The idle end of a drone's camera drum needs a journal. The drum turns up to 180° beside a fixed PETG cheek, 0.4 mm away.

From the drum's end face outwards: the cheek begins at 0.4 mm and ends at 4.4 mm. It has a reamed 5.0 mm bore, with a recess 7.8 mm across and 0.8 mm deep on the drum's side; at the recess's floor the bore's edge has a 0.3 mm chamfer. An M3 cap screw with a 5.5 mm head passes through into a threaded insert in the drum and must be fully tight, yet the drum has to turn freely. This end alone fixes the drum along its axis, with 0.2 mm of float each way. A knock can put 50 N on it in any direction. Dust and vibration are normal; nobody will oil it. Yearly need: 300.

A tight screw and a free joint need a spacer that is longer than the cheek is thick. This is a flanged sleeve, clamped to the drum and turning with it.

It is 4.6 mm long, so the screw's head stands 0.2 off the cheek's outer face. The flange is 1 mm thick; gap and recess together give it 1.2, which leaves the other 0.2. The flange is thus also the shim that keeps drum and cheek apart. At 7 mm across it fits the 7.8 recess.

The body is 4.92 mm in the 5.0 bore. About 2.8 mm of it bears, so 50 N gives 50/(4.92 × 2.8) = 3.6 MPa on the PETG, a light load. Running the screw's own thread in the plastic would file the bore out. Brass turns cleanly from bar and runs dry against plastic. The 3.1 bore fits the screw closely and keeps the journal near the axis, and a 0.3 chamfer leads it into the cheek.

CAD program (FreeCAD, mm):

```python
"""Pivot sleeve. The flange is the shim between drum and cheek; the body is the journal."""

import FreeCAD as App
import Part
from FreeCAD import Vector

RIGHT_CHEEK = 4
RIGHT_GAP = 0.4  # set by the pivot sleeve's flange
PIVOT_BORE = 5  # reamed
PIVOT_PLAY = 0.08
PIVOT_FLOAT = 0.2  # along the axis, at the flange and again at the screw's head
SLEEVE_D = PIVOT_BORE - PIVOT_PLAY
SLEEVE_BORE = 3.1
SLEEVE_L = RIGHT_CHEEK + RIGHT_GAP + PIVOT_FLOAT
SLEEVE_CHAMFER = 0.3
FLANGE_D = 7
FLANGE_T = 1

sleeve = Part.makeCylinder(FLANGE_D / 2, FLANGE_T)
sleeve = sleeve.fuse(Part.makeCylinder(SLEEVE_D / 2, SLEEVE_L)).removeSplitter()
top_edges = [e for e in sleeve.Edges if abs(e.CenterOfMass.z - SLEEVE_L) < 1e-4]
sleeve = sleeve.makeChamfer(SLEEVE_CHAMFER, top_edges)
sleeve = sleeve.cut(Part.makeCylinder(SLEEVE_BORE / 2, SLEEVE_L))

result = sleeve
Part.show(result)
```
